- Bearing on which a two-wheel bogie rocks under a tracked carrier. Each bogie has two, one in each side plate; 480 a year.
- Datum: outer face of the bogie's side plate. The plate is 6.35 mm thick with a 20 mm bore.
- Pin: 15.95 mm, hard-chromed, fixed in the links outside the bogie.
- The next link plate lies 1.6 mm outside the datum face and must not rub on the bogie plate.
- Motion: 12 degrees each way, slow, reversing all the time.
- Load: up to 1.35 kN, when one bogie carries a whole side of the laden machine.
- Under water and mud at times. No greasing in service.

Slow rocking, dirt and no grease gun point to a plain bearing that carries its own oil. I turn it from oil-filled sintered bronze bar, seat and bore in one chucking so that they run true to each other.

The seat is 20.07 mm, a 0.07 mm press in the plate. Pressing closes the bore by about 0.06 mm, so I turn it to 16.10 mm. It ends near 16.04 mm, with 0.09 mm of play on the pin. Less a 0.3 mm chamfer at each end of the bore, the load spreads over 16 x 6.85 mm, which is about 12 MPa. That is near the 14 MPa or so that this bronze takes in slow motion, but it is a peak: when two bogies share the side, it halves.

A flange, 26 mm across and 1.1 mm thick, lies on the plate's outer face. It fills most of the 1.6 mm gap, leaves 0.5 mm of play, and keeps steel off steel when the bogie is pushed sideways. The body is as long as the plate is thick, so nothing sticks out inside.

CAD program (CadQuery, mm):

```python
"""Bogie bush."""

import cadquery as cq

PLATE = 6.35
BUSH_PRESS = 0.07
BUSH_FLANGE = 1.1
PIN_D = 16
PIN_SEAT = 20

bore = PIN_D
seat = PIN_SEAT
flange = 26
edge = 0.3

# Flange, chamfered on both rims
bush = (
    cq.Workplane("XY")
    .circle(flange / 2)
    .extrude(BUSH_FLANGE)
    .edges("%CIRCLE")
    .chamfer(edge)
)

# Press-fit seat below the flange
bush = (
    bush.faces("<Z")
    .workplane()
    .circle((seat + BUSH_PRESS) / 2)
    .extrude(PLATE)
    .faces("<Z")
    .edges()
    .chamfer(edge)
)

# Pin bore, chamfered at both ends
bush = (
    bush.faces("<Z")
    .workplane()
    .hole(bore + 0.1)
    .edges("%CIRCLE")
    .edges(cq.selectors.RadiusNthSelector(0))
    .chamfer(edge)
)

result = bush
```
